- Heart of a rotating cable-stripping head: it guides four centring jaws in front and four blade holders close behind them.
- Datum: the head's axis, z = 0 at the front cover's outer face, 5 mm ahead of the disc, stations every 90 degrees.
- Flat covers close both faces; the front one has a 47 mm entry.
- Jaws: 27.96 x 8.94 mm, central on each station. They open to 49.6 mm.
- Holders: 13.96 x 10.94 mm, centred 6.5 mm to one side. Blades open to 49 mm.
- Jaw levers come from behind, 8 mm thick, centred 8 mm to the other side, sweeping radii 34 to 65.
- Each blade's M4 screw must come out forward, 48.5 mm out on the holder's centre line.
- Four M6 screws at 45 degrees, two 6 mm dowels at 29 and 209 degrees, on a 122 mm circle.
- Load: 1000 N forward on the blades; tilting raises it to 655 N per holder where its front face begins, 30 mm out from the blade's edge.
- 150 a year, oiled.

Cutting close behind the jaws needs both sets of slides in one piece, back to back. I cut the jaw slots 9 mm deep from the front and the holder slots 11 mm deep from the rear. With a 2 mm web between them the disc is 22 mm thick. That gives each slide 0.06 mm of play.

The web carries the pull, but only across the holder's 14 mm; thicker metal stands on both sides. If 10 mm of its length takes the load, it bends with (655 x 14/12)/(10 x 2²/6) = 115 MPa.

The throat is 52 mm, outside the opened blades and jaws. Behind the blades it flares to 63 mm, so that sleeves come free. Openings of 9 x 35 mm pass the jaw levers, and 10 mm holes pass the blade screws.

The disc is turned from 42CrMo4 bar and is 148 mm across. Each face's four slots are milled in one set-up, then the faces are ground.

The part in build123d (millimetres):

```python
"""Guide disc. Its front face lies at z = 5, behind the 5 mm front cover; z runs to the rear."""

import math
from build123d import *

CLEAR = {3: 3.4, 4: 4.5, 5: 5.5, 6: 6.6, 8: 9}
FACE_D = 148
THROAT = 52
FLARE = 0.5
GUIDE_S = 5
JAW_S1 = 14
BLADE_S = 16
BACK_S = 27
FACE_CIRCLE = 122
FACE_DOWEL_ANGLE = 29
LEVER_OFFSET = 8
BLADE_OPEN = 24.5
OVERLAP = 0.5
BLADE_W = 14
BLADE_SCREW = 24
ACCESS_D = 10
JAW_W = 28
DISC_WAY = (33, 68, 2.5)
UP = (0, 0, 1)
BACK = (0, 1, 0)
RIGHT = (1, 0, 0)
ON = (Align.CENTER, Align.CENTER, Align.MIN)


def facing(at, way, x=None):
    """A place whose z axis looks along way."""
    way = Vector(way).normalized()
    x = Vector(x or (BACK if abs(way.X) > 0.9 else RIGHT))
    return Plane(at, x_dir=x - way * x.dot(way), z_dir=way).location


def circle(d, count, start=0):
    return [(d / 2 * math.cos(a), d / 2 * math.sin(a)) for a in (math.radians(start + 360 * k / count) for k in range(count))]


def outline(*corners):
    """A sketch through corners (u, v), or (u, v, radius) where they are rounded."""
    with BuildSketch() as sketch:
        Polygon(*[c[:2] for c in corners], align=None)
        for u, v, radius in (c for c in corners if len(c) > 2):
            fillet(sketch.vertices().sort_by_distance((u, v, 0))[0], radius)
    return sketch.sketch


def prism(sketch, axis, start, end, mode=Mode.ADD):
    """Extrudes a sketch along x (drawn in y, z), y (drawn in x, z) or z."""
    plane, way = {"x": (Plane.YZ.offset(start), RIGHT), "y": (Plane.XZ.offset(-start), BACK), "z": (Plane.XY.offset(start), UP)}[axis]
    extrude(plane * sketch, amount=end - start, dir=way, mode=mode)


def turned(*profile, mode=Mode.ADD):
    """Revolves a profile (radius, z) about z."""
    revolve(Plane.XZ * outline(*profile), axis=Axis.Z, mode=mode)


def rounds(points, way, d, length, mode=Mode.ADD):
    with Locations(*[facing(p, way) for p in points]):
        Cylinder(d / 2, length, align=ON, mode=mode)


def holes(points, way, d, depth):
    rounds(points, way, d, depth, Mode.SUBTRACT)


def window(u0, u1, v0, v1, *radius):
    return outline((u0, v0, *radius), (u1, v0, *radius), (u1, v1, *radius), (u0, v1, *radius))


def level(points, z):
    return [(x, y, z) for x, y in points]


QUARTERS = [Rot(0, 0, 90 * k) for k in range(4)]
FACE_SCREWS, FACE_DOWELS = circle(FACE_CIRCLE, 4, 45), circle(FACE_CIRCLE, 2, FACE_DOWEL_ANGLE)
BLADE_Y = BLADE_W / 2 - OVERLAP
ACCESS_HOLES = [(turn * Pos(BLADE_OPEN + BLADE_SCREW, BLADE_Y)).position for turn in QUARTERS]


def quartered(sketch, z0, z1):
    """Cuts the same pocket at each of the four stations."""
    with BuildSketch() as pockets:
        with PolarLocations(0, 4):
            add(sketch)
    prism(pockets.sketch, "z", z0, z1, Mode.SUBTRACT)


def lever_way(side, inner, outer, corner):
    return window(inner, outer, side * LEVER_OFFSET - 4.5, side * LEVER_OFFSET + 4.5, corner)


def flared(s):
    """The throat's radius behind the blades."""
    return THROAT / 2 + FLARE * (s - BLADE_S)


with BuildPart() as disc:
    rounds([(0, 0, GUIDE_S)], UP, FACE_D, BACK_S - GUIDE_S)
    turned((0, 0), (THROAT / 2, 0), (THROAT / 2, BLADE_S), (flared(BACK_S), BACK_S), (0, BACK_S), mode=Mode.SUBTRACT)
    quartered(outline((15, -JAW_W / 2), (FACE_D, -JAW_W / 2), (FACE_D, JAW_W / 2), (15, JAW_W / 2)), GUIDE_S, JAW_S1)
    quartered(outline((15, -OVERLAP), (FACE_D, -OVERLAP), (FACE_D, BLADE_W - OVERLAP), (15, BLADE_W - OVERLAP)), BLADE_S, BACK_S)
    quartered(lever_way(-1, *DISC_WAY), JAW_S1, BACK_S)
    holes(level(FACE_SCREWS, 0), UP, CLEAR[6], BACK_S)
    holes(level(FACE_DOWELS, 0), UP, 6, BACK_S)
    holes(ACCESS_HOLES, UP, ACCESS_D, BLADE_S)

result = disc.part
```
